- 200,000 a year, two on each toy robot.
- The cap closes a round opening in the side of the head and should look like a headphone.
- The head is in two halves that close round the cap from front and back; their seam runs through the cap's axis.
- Datum: the plane of the cap's inner rim, with distances measured outward.
- The opening is 40.8 mm across. Behind it lies a pocket 43.4 mm across, whose outer lip has its inner face at +1.4 mm.
- Four ribs, about 1.2 mm thick, end 0.1 to 0.2 mm behind the datum. They lie 14 mm above and below the axis, from 12 mm off the seam outward.
- Loads: 90 N pulling outward, 110 N pressing inward, falls from 850 mm.

Since the head closes round the cap, a flange can hold it without screws or glue. It is 42.8 mm across and 1.2 mm thick, and sits behind the lip with 0.2 mm of play. A 90 N pull on its whole rim bends it at only 2 MPa. Pressed in with 110 N, it bears on the four ribs at about 6 MPa.

The cap is injection moulded in ABS, which is tough enough for the falls. The body is 40.4 mm across, leaving 0.2 mm all round in the opening. Its face rises in a shallow cone to a raised ring and centre button, 12.5 mm high, for the headphone look. The inside is hollowed from behind.

One side of the flange is cut flat at 20.8 mm from the axis. The gate's mark sits there without touching the pocket, and the flange still overlaps the opening.

The part in build123d (millimetres):

```python
"""Ear cap."""

import math
from build123d import *

DRAFT = 1
FAR = 45  # well past the flange
EAR_R = 20.2
EAR_FLANGE_R = 21.4
EAR_FLANGE_T = 1.2
EAR_GATE_FLAT = 20.8


def oblong(u0, u1, v0, v1, r=0):
    return [(u0, v0, r), (u1, v0, r), (u1, v1, r), (u0, v1, r)]


def outline(corners, grow=0):
    """A closed wire through corners (u, v) or (u, v, radius), moved outward by grow."""
    points = [Vector(c[0], c[1]) for c in corners]
    hand = math.copysign(1, sum(a.cross(b).Z for a, b in zip(points, points[1:] + points[:1])))
    turns = []
    for k, (point, corner) in enumerate(zip(points, corners)):
        into, out = (point - points[k - 1]).normalized(), (points[(k + 1) % len(points)] - point).normalized()
        bend = math.atan2(into.cross(out).Z, into.dot(out))
        point += (into + out).cross(Vector(0, 0, hand)) * (grow / (1 + into.dot(out)))
        r = max(corner[2] + grow * math.copysign(1, hand * bend), 0.2) if len(corner) > 2 and corner[2] else 0
        reach = r * abs(math.tan(bend / 2))
        turns.append((point - into * reach, point + (out - into).normalized() * (r / math.cos(bend / 2) - r), point + out * reach) if r else (point,))
    edges = []
    for turn, following in zip(turns, turns[1:] + turns[:1]):
        edges += [Edge.make_three_point_arc(*turn)] if len(turn) > 1 else []
        edges.append(Edge.make_line(turn[-1], following[0]))
    return Wire(edges)


def slab(corners, start=-8, end=FAR, grow=0, draft=0, at=Plane.XY):
    """An outline carried along w from start to end. It has its size on w = 0, and widens with w by draft."""
    wires = [outline(corners, grow + w * math.tan(math.radians(draft))).transform_shape(at.offset(w).reverse_transform) for w in (start, end)]
    return Solid.make_loft(wires, ruled=True) if draft else Solid.extrude(Face(wires[0]), at.z_dir * (end - start))


outside = [(EAR_FLANGE_R, 0), (EAR_FLANGE_R, EAR_FLANGE_T), (EAR_R, EAR_FLANGE_T), (EAR_R - 0.1, 4.6, 0.8), (14.8, 8.2, 25), (8.6, 10)]
button = [(8.2, 12.5, 0.6), (5.6, 12.5, 0.3), (5.4, 11), (3.4, 11), (3.2, 12.3, 0.4), (0, 12.3)]
inside = [(0, 9.7), (6.4, 9.7, 1), (7.6, 8.6), (14.1, 6.7, 23), (EAR_R - 1.6, 3.7, 0.8), (EAR_R - 1.5, 0)]
with BuildPart() as cap:
    with BuildSketch(Plane.XZ):
        make_face(outline(outside + button + inside).edges())
    revolve(axis=Axis.Z)
    add(slab(oblong(EAR_GATE_FLAT, FAR, -EAR_R, EAR_R), -1, 2, draft=DRAFT), mode=Mode.SUBTRACT)  # leaves room for the gate's mark

result = cap.part
```
